A rack UPS of 13.6 kg rests on its two side edges, and its 1 mm floor needs a stiff cross wall. The wall also closes the battery bay and directs cooling air. Datum for x, y, z in mm: centre line, rear face, underside.

- Place: y 150, on a floor at z 1, between walls at x ±216.8. The floor's edges rise 2.4 beyond x ±203.8. Free height ends at z 41.7.
- The battery slides in from the front and ends at y 153: x 6 to 203, top at z 33. Its end may lift 1 at most. Screw heads 5.6 wide stand on it at x 27 and 182, y 161.
- Air arrives through the heat sink in front: x -98 to -65, z 7.6 to 39.6.
- Grommet holes: 20 at x -119, z 24; 14 at x -7, z 31.
- Card connector: 24 x 12 clear at x -166, z 14.
- Board posts, 4.2 thick, at y 143, x -107, 25, 111, 197.
- 4,000 a year.

Sheet on edge gives the stiffness: a 1 mm wall 40 mm high has a second moment of some 5,300 mm⁴, against 43 for the whole flat floor. The windows take some of that away. So the brace is one folded piece of 1 mm galvanised steel, whose wall reaches from the floor to z 41.5, but only to z 35 at the battery's middle.

A 13 mm foot takes the spot welds, with 6 mm holes round the four board posts. Beyond the foot the wall starts higher, to clear the floor's raised edges.

The air window is 46 x 30 mm, in line with the heat sink.

Over the battery a flange is folded forward with its underside at z 34, which allows the 1 mm lift. It is 130 mm wide and so passes between the two screw heads. Its front edge turns up at 45 degrees to lead the battery in.

Everything is plain outline and holes, so it is laser cut and then folded on the brake.

The part in FreeCAD (millimetres):

```python
"""Floor brace. It stiffens the floor and shuts the battery bay."""

import FreeCAD as App
import Part
from FreeCAD import Vector

W = 438
H = 43.2
T = 1
STEP = 2.4
WALL_X = W / 2 - T - 0.2
RELIEF = 1.5
BRACE_Y = 150
BRACE_L = 404
BRACE_FOOT = 13
BRACE_TOP = 41.5
BRACE_AIR = (-104, -58)
AIR_Z = (8, 38)
CARD_WINDOW = (24, 12)
MAINS_WAY = (-7, 31)
BRACE_WAY = (-119, 24)
SLOT = (-166, 21.6)
WIDE_GROMMET = (20, 15)
BIG_GROMMET = (14, 12)
PACK_X = 104.5
PACK_Z = 2 * T
PACK_H = 30
HOLD_DOWN = 130
PCB = 1.6
POST = 6
MAINS_AT = (-70, 44, POST)
CHARGER_W = 42
MAINS_HOLES = [(u, v) for u in (5 - CHARGER_W, 95, 181, 267) for v in (5, 99)]
INVERTER_AT = (-204, 152, POST)
INVERTER_HOLES = [(12, 5), (64, 5), (191, 5), (5, 135), (72, 135), (191, 153)] + [(u, 249) for u in (12, 66, 140, 191)]
CARD_Z = PCB + 6.35  # the card's middle over the posts, level with its socket's slot


def shifted(origin, points):
    return [(origin[0] + a, origin[1] + b) for a, b in points]


BOARD_POSTS = shifted(MAINS_AT, MAINS_HOLES) + shifted(INVERTER_AT, INVERTER_HOLES)


def span(x, y, z):
    """A box between two values on each axis."""
    return Part.makeBox(x[1] - x[0], y[1] - y[0], z[1] - z[0], Vector(x[0], y[0], z[0]))


def folded(points, start, end, t=T):
    """Sheet bent along a middle line in y and z, from start to end along x."""
    line = [Vector(start, *p) for p in points]
    ways = [(b - a).normalize() for a, b in zip(line, line[1:])]
    turns = list(zip(ways[:1] + ways, ways + ways[-1:]))
    mitres = [Vector(0, -(a + b).z, (a + b).y) * (t / 2 / (1 + a.dot(b))) for a, b in turns]
    outline = [p + m for p, m in zip(line, mitres)] + [p - m for p, m in zip(line, mitres)][::-1]
    sheet = Part.Face(Part.makePolygon(outline + outline[:1])).extrude(Vector(end - start, 0, 0))
    for p, m, (a, b) in list(zip(line, mitres, turns))[1:-1]:
        inward = m if a.cross(b).x > 0 else m * -1
        for corner, radius in ((p + inward, t), (p - inward, 2 * t)):
            middle = corner + Vector((end - start) / 2, 0, 0)
            edge = min(sheet.Edges, key=lambda e: e.CenterOfMass.distanceToPoint(middle))
            sheet = sheet.makeFillet(radius, [edge])
    return sheet


def pierce(work, points, d, direction, deep=T):
    """Round holes from the points into the work."""
    for p in points:
        work = work.cut(Part.makeCylinder(d / 2, deep, p, direction))
    return work


def partition(y, right, air, way):
    """A wall from floor to cover, with a window in line with a heat sink and holes for two grommets."""
    web = (y - T / 2, y + T / 2)
    inward, down = Vector(0, 1, 0), Vector(0, 0, -1)
    wall = (
        folded([(y - BRACE_FOOT, 1.5 * T), (y, 1.5 * T), (y, BRACE_TOP)], -BRACE_L / 2, min(right, BRACE_L / 2))
        .fuse(span((1.5 - WALL_X, right), web, (STEP + 3 * T, BRACE_TOP)))
        .cut(span(air, web, AIR_Z))
    )
    wall = pierce(wall, [Vector(way[0], web[0], way[1])], WIDE_GROMMET[0], inward)
    wall = pierce(wall, [Vector(MAINS_WAY[0], web[0], MAINS_WAY[1])], BIG_GROMMET[0], inward)
    posts = [Vector(p[0], p[1], 2 * T) for p in BOARD_POSTS if 0 < y - p[1] < BRACE_FOOT]
    return pierce(wall, posts, 6, down)


y, z, half = BRACE_Y, PACK_Z + PACK_H + 2.5 * T, HOLD_DOWN / 2
card_corner = Vector(SLOT[0] - CARD_WINDOW[0] / 2, y - T / 2, POST + CARD_Z - CARD_WINDOW[1] / 2)
brace = (
    partition(y, WALL_X - 1.5, BRACE_AIR, BRACE_WAY)
    .cut(span((PACK_X - half - RELIEF, PACK_X + half + RELIEF), (y - T, y + T), (z - 3, H)))
    .fuse(folded([(y, z - 3), (y, z), (y + 8, z), (y + 14, z + 6)], PACK_X - half, PACK_X + half))
    .cut(Part.makeBox(CARD_WINDOW[0], T, CARD_WINDOW[1], card_corner))
    .removeSplitter()
)

result = brace
Part.show(result)
```
